Please design the right-hand edge member of a transfer cart's deck. Take lengths from the cart's middle and heights from the rail.

It fits between end plates whose inner faces are at ±2,238 mm. The deck plate rests on it at 640, and its outer face is the cart's side. The end beams it lines up with reach from 460 to 640. Brackets from the girder support it from inside, at most 688 mm apart, and will be cut to suit it.

Two stop-button housings of 49.8 mm diameter pass through it at ±2,050, 600 high. At +1,389, 550 high, a brake release handle lies flush with the outer face, 80 mm long and 16 mm wide. A gloved hand must get round it and pull it outward.

The deck's edge loads it with 3.2 N/mm. It also takes knocks from trucks. 60 a year.

Between brackets the deck bends this member with only 3.2 x 688² / 8 = 0.19 kN·m, under 2 MPa in a channel of this depth. Shape and knocks matter more than strength.

A rolled channel, 180 x 70 x 9 in S235, matches the end beams' depth. Its back faces outward as a smooth side, the upper flange gives the deck a 70 mm seat, and the open side takes the brackets. It is sawn to 4,476 mm.

Two 50 mm holes take the button housings with 0.2 mm of play for welding. The handle gets a round window of 111 mm, which leaves 15 mm for fingers beyond each end of the grip. A 2 mm chamfer on the outside takes off the sharp edge. The window costs the channel about 8% of its bending stiffness there, which this load does not notice.

The model, in FreeCAD:

```python
"""Skirt. Seen from outside, X runs to the right from the cart's middle, Y down from the channel's mid-height, which is 550 over the rail, and Z inward from the outer face.
The heights among the sizes below count from 20 under the rail."""

import math
import FreeCAD as App
import Part
from FreeCAD import Vector

RAIL_Z = 20
DECK_L, DECK_H, DECK_T = 4500, RAIL_Z + 650, 10
BEAM_H = 180
SKIRT_FLANGE, SKIRT_WALL = 70, 9  # rolled channel 180 x 70 x 9, back outward; drawn with even walls
END_T = 12
WHEELBASE = 3400
STAGE_1, STAGE_2, STAGE_3 = (2, 24, 86), (2.5, 17, 87), (3, 19, 86)
FOLD = (20, -50, 25)  # directions from shaft to shaft in the cart's reducer, output first; the release handle is in line with the last, the motor's
CASE_TILT = 20
RELEASE_WINDOW = 111
STOP_Y, STOP_Z, STOP_CORNERS = 2050, RAIL_Z + 600, ((1, -1), (-1, 1), (1, 1))  # side and end
CUP_D = 50
UNDER = DECK_H - DECK_T
BEAM_LOW = UNDER - BEAM_H
FRAME_Y = DECK_L / 2 - END_T
AXLE_Y = WHEELBASE / 2


def polar(radius, angle, centre=(0, 0)):
    return centre[0] + radius * math.cos(math.radians(angle)), centre[1] + radius * math.sin(math.radians(angle))


def shaft_centres():
    """Output, third, second and motor shaft in the reducer's own plane."""
    centres = [(0, 0)]
    for (module, pinion, wheel), way in zip((STAGE_3, STAGE_2, STAGE_1), FOLD):
        centres.append(polar(module * (pinion + wheel) / 2, way, centres[-1]))
    return centres


SHAFTS = shaft_centres()
TILT_COS, TILT_SIN = polar(1, 180 - CASE_TILT)
MOTOR_Y = AXLE_Y + SHAFTS[3][0] * TILT_COS + SHAFTS[3][1] * TILT_SIN


def mirrored(half):
    """The points of a right half, and then those of the left."""
    return [*half, *[(-y, z) for y, z in reversed(half)]]


CUP_HOLES = [(end * STOP_Y, BEAM_LOW + BEAM_H / 2 - STOP_Z) for side, end in STOP_CORNERS if side == 1]


def skirt_channel():
    a, b = BEAM_H / 2, BEAM_H / 2 - SKIRT_WALL
    section = mirrored([(a, 0), (a, SKIRT_FLANGE), (b, SKIRT_FLANGE), (b, SKIRT_WALL)])
    points = [Vector(-FRAME_Y, y, z) for y, z in section]
    channel = Part.Face(Part.makePolygon(points + points[:1])).extrude(Vector(2 * FRAME_Y, 0, 0))
    for x, y in CUP_HOLES:
        channel = channel.cut(Part.makeCylinder(CUP_D / 2, SKIRT_WALL, Vector(x, y, 0)))
    return channel


skirt = skirt_channel()
window = Vector(MOTOR_Y, 0, 0)
sink_r = RELEASE_WINDOW / 2 + 2
skirt = skirt.cut(Part.makeCylinder(RELEASE_WINDOW / 2, SKIRT_WALL, window))
skirt = skirt.cut(Part.makeCone(sink_r, sink_r - SKIRT_WALL, SKIRT_WALL, window))

result = skirt.removeSplitter()
Part.show(result)
```
